The servo's output: from the last gear mesh to the user's arm. Heights in mm from the underside of its teeth.

- Drive: 13-tooth steel pinion, module 0.4, 20°, shift +0.5, centres 8.8, teeth −0.2 to 3.1; ratio near 2.4. Above it a 10.8 wheel on that axis, 3.1 to 5.5, is lowered past this part.
- Side walls: 6.54 from the axis.
- Bearings: 6×10×2.5 from 5.8, this part in its bore; 4×7×2 from −1.7 to 0.3, this part round its outside.
- Arm: standard 25-tooth spline, 5.9, top at 12.7; M2.5 screw. The cover's hole is 6.3.
- Angle sensor: 2 mm shaft from below to 2.7, split, sprung flats 1.64 apart; no play.
- Stop pin: 1.6 shank, radial at 4.3, parallel to the flats.

Load 0.36 N m, and 36 N sideways at the arm. Our finest hob is module 0.3. 200,000 yearly.

The spline's pitch, 5.9π/25 = 0.74 mm, corresponds to module 0.24, which we can't hob. A sintering die can form it, so I make gear, hub and spline as one piece of sintered steel, with no joint in the torque path.

The gear teeth are hobbed afterwards: 31 of them, shifted −0.5, 12.8 mm over the tips, which leaves 0.14 mm to the walls. They carry 0.36 / 0.0062 = 58 N over a 2.8 mm face, so the piece is hardened.

The hub is 6.5 mm across, as the neighbouring wheel leaves a radius of only 3.4 mm. It ends in a shoulder for the upper bearing, and a 5.99 mm journal above it slides into that bearing. Below, an 8.4 mm skirt holds the lower bearing's outer ring 0.01 mm tight.

A broached socket, 1.6 mm wide, squeezes the sensor's 1.64 mm flats, so there is no play. The stop pin's hole is drilled in line with it, which ties the sensor's angle to the stops.

The part in FreeCAD (millimetres):

```python
"""Output wheel. Gear, journal and spline in one piece.

The heights set below count from the case's underside; the solid's own z = 0 is the underside of its teeth, 19.6 higher.
"""

import FreeCAD as App
import Part
from FreeCAD import Vector
from math import acos, cos, pi, radians, sin, tan

LEAD_IN = 0.3  # at the journal's end and the lower bearing's seat
SPLINE_TEETH, SPLINE_D, SPLINE_TOP, SPLINE_CHAMFER = 25, 5.9, 32.3, 0.35
SPLINE_ROOT_D, SPLINE_LAND = 5.2, 0.16
ARM_THREAD = 2.5
ARM_THREAD_DEPTH, ARM_DRILL, ARM_DRILL_DEPTH = 4.5, 2.05, 6
MODULE = {1: 0.3, 2: 0.3, 3: 0.3, 4: 0.4}  # by stage, from the motor; 0.3 is the finest hob
WHEEL_TEETH = {1: 41, 2: 35, 3: 35, 4: 31}
WHEEL_FACE = {1: 0.9, 2: 1.6, 3: 2.4, 4: 2.8}
WHEEL_Z = {1: 16.35, 2: 17.55, 3: 22.7, 4: 19.6}  # undersides
PRESSURE_ANGLE, SHIFT = 20, 0.5  # pinions are shifted out, wheels in
BACKLASH = {1: 0.02, 2: 0.02, 3: 0.01, 4: 0.01}  # off each gear's teeth; with the other gears' play on their pins, 1.1 deg at the output
PLAY = 0.05
BREAK = 0.1
BORE_CHAMFER = 0.15
WHEEL_D = {n: MODULE[n] * (WHEEL_TEETH[n] + 2 - 2 * SHIFT) for n in MODULE}
UPPER_BEARING, UPPER_BEARING_Z = (6, 10, 2.5), 25.4  # MR106: bore, outside, width
LOWER_BEARING, LOWER_BEARING_Z = (4, 7, 2), 17.9  # MR74
JOURNAL_PLAY = 0.01
SEAT_PRESS = 0.01
RING_RELIEF, RING_SHOULDER = 0.2, 0.45  # a shoulder touches one ring only
HUB_D, HUB_TOP, SKIRT_D = 6.5, 28, 8.4
SOCKET_L, SOCKET_W, SOCKET_DEPTH = 2.05, 1.6, 2.4  # drives the potentiometer; its flats lie in line with the stop pin
SOCKET_MOUTH, SOCKET_DRILL_DEPTH = 2.4, 3.1
STOP_D = 1.6
STOP_Z = (WHEEL_Z[4] + WHEEL_FACE[4] + UPPER_BEARING_Z) / 2
STOP_HOLE_DEPTH = HUB_D / 2  # to the axis, where it meets the socket's pilot hole
ORIGIN, X_AXIS, Y_AXIS, Z_AXIS = Vector(0, 0, 0), Vector(1, 0, 0), Vector(0, 1, 0), Vector(0, 0, 1)


def turned(profile, seam=0):
    """A solid of revolution about z through (diameter, z) points, with its seam at the given angle."""
    points = [Vector(d / 2, 0, z) for d, z in profile]
    face = Part.Face(Part.makePolygon(points + [points[0]]))
    return face.revolve(ORIGIN, Z_AXIS, 360).rotated(ORIGIN, Z_AXIS, seam)


def socket(d, depth, lead_in):
    """The room of a blind seat that opens downward at z = 0, with its lead-in."""
    return turned([(0, 0), (d + 2 * lead_in, 0), (d, lead_in), (d, depth), (0, depth)])


def drilled(d, depth):
    """The room of a drilled hole that opens downward at z = 0, with the drill's point."""
    return turned([(0, 0), (d, 0), (d, depth), (0, depth + d / 2 / tan(radians(59)))])


def spline_edge(points):
    curve = Part.BSplineCurve()
    curve.interpolate(points)
    return curve.toShape()


def tooth_gaps(stage, count, shift, tip_d, z0, z1):
    """The involute gaps that a hob cuts between z0 and z1; a tooth stands on +x."""
    module, alpha = MODULE[stage], radians(PRESSURE_ANGLE)
    pitch_r = module * count / 2
    base_r, root_r, tip_r = pitch_r * cos(alpha), pitch_r - (1.25 - shift) * module, tip_d / 2
    tooth = module * (pi / 2 + 2 * shift * tan(alpha)) - BACKLASH[stage]
    involute = lambda a: tan(a) - a
    half_gap = lambda r: pi / count - tooth / (2 * pitch_r) - involute(alpha) + involute(acos(min(base_r / r, 1)))
    flank = lambda r, side: Vector(r * cos(half_gap(r)), side * r * sin(half_gap(r)), z0)
    foot_r, clear_r = max(base_r, root_r + 0.35 * module), tip_r + module / 20
    radii = [foot_r + (clear_r - foot_r) * (k / 4) ** 1.5 for k in range(5)]
    foot = flank(foot_r, 1)
    rounded_root = [
        Vector(foot.x - (foot.x - root_r) * cos(radians(a)) ** 0.8, foot.y * sin(radians(a)), z0)
        for a in (-60, -30, 0, 30, 60)
    ]
    lower, upper = [spline_edge([flank(r, side) for r in radii]) for side in (-1, 1)]
    outside = Part.makePolygon([flank(clear_r, -1), Vector(tip_r + module, 0, z0), flank(clear_r, 1)])
    root = spline_edge([flank(foot_r, -1), *rounded_root, flank(foot_r, 1)])
    outline = Part.Wire([lower, *outside.Edges, upper, root])
    gap = Part.Face(outline).extrude(Vector(0, 0, z1 - z0))
    return [gap.rotated(ORIGIN, Z_AXIS, (180 + 360 * k) / count) for k in range(count)]


def wheel(stage, profile):
    blank = turned(profile, 180)
    gaps = tooth_gaps(stage, WHEEL_TEETH[stage], -SHIFT, WHEEL_D[stage], 0, WHEEL_FACE[stage])
    return blank.cut(gaps)


def output_wheel_profiles():
    """The output wheel's spline end, top side, skirt and bearing recess as (diameter, z), each from its open end."""
    tip, face, journal, seat = WHEEL_D[4], WHEEL_FACE[4], UPPER_BEARING[0] - JOURNAL_PLAY, LOWER_BEARING[1] - SEAT_PRESS
    top, foot, shoulder, skirt = (z - WHEEL_Z[4] for z in (SPLINE_TOP, HUB_TOP, UPPER_BEARING_Z, LOWER_BEARING_Z))
    floor, relief = skirt + LOWER_BEARING[2], LOWER_BEARING[1] - 2 * RING_SHOULDER
    over_spline = SPLINE_D + PLAY / 2
    spline_end = [(over_spline - 2 * SPLINE_CHAMFER, top), (over_spline, top - SPLINE_CHAMFER)]
    top_side = [(over_spline, foot), (journal, foot - LEAD_IN), (journal, shoulder), (HUB_D, shoulder), (HUB_D, face), (tip, face), (tip, 0)]
    under_side = [(SKIRT_D - 2 * BREAK, skirt), (SKIRT_D, skirt + BREAK), (SKIRT_D, 0), (tip, 0)]
    recess = [(seat + 2 * BORE_CHAMFER, skirt), (seat, skirt + LEAD_IN), (seat, floor), (relief, floor), (relief, floor + RING_RELIEF)]
    return spline_end, top_side, under_side, recess


def spline_outline(z):
    """The corners of the 25T spline's section."""
    pitch, points = 2 * pi / SPLINE_TEETH, []
    tip, root = SPLINE_LAND / SPLINE_D, pitch / 2 - SPLINE_LAND / SPLINE_ROOT_D
    for k in range(SPLINE_TEETH):
        for d, a in ((SPLINE_ROOT_D, -root), (SPLINE_D, -tip), (SPLINE_D, tip), (SPLINE_ROOT_D, root)):
            points.append(Vector(d / 2 * cos(k * pitch + a), d / 2 * sin(k * pitch + a), z))
    return points


spline_end, top_side, under_side, recess = output_wheel_profiles()
top, foot, floor = spline_end[0][1], top_side[0][1], recess[-1][1]
toothed = wheel(4, [(0, foot), *top_side, *under_side[-2::-1], *recess, (0, floor)])
envelope = turned([(0, top), *spline_end, top_side[0], (0, foot)], 180)
tap_hole, thread = drilled(ARM_DRILL, ARM_DRILL_DEPTH), socket(ARM_THREAD, ARM_THREAD_DEPTH, BREAK)
pilot = drilled(SOCKET_W, SOCKET_DRILL_DEPTH)
mouth = Part.makeCone(SOCKET_MOUTH / 2, 0, SOCKET_MOUTH / 2).rotated(ORIGIN, Z_AXIS, 36)  # seam at a corner of the socket
stop_hole = drilled(STOP_D, STOP_HOLE_DEPTH + 1)  # starts 1 mm outside the hub

corners = spline_outline(foot)
spline = Part.Face(Part.makePolygon(corners + [corners[0]])).extrude(Vector(0, 0, top - foot))
gear = spline.common(envelope).fuse(toothed).removeSplitter()

# thread for the arm's screw
over = App.Placement(Vector(0, 0, top), App.Rotation(X_AXIS, 180))
gear = gear.cut([tool.transformed(over.toMatrix()) for tool in (tap_hole, thread)])

# socket for the potentiometer's flats
gear = gear.cut([tool.translated(Vector(0, 0, floor)) for tool in (pilot, mouth)])
gear = gear.cut(Part.makeBox(SOCKET_L, SOCKET_W, SOCKET_DEPTH, Vector(-SOCKET_L / 2, -SOCKET_W / 2, floor)))

inward = App.Placement(Vector(HUB_D / 2 + 1, 0, STOP_Z - WHEEL_Z[4]), App.Rotation(Y_AXIS, -90))
gear = gear.cut(stop_hole.transformed(inward.toMatrix()))

result = gear.removeSplitter()
Part.show(result)
```
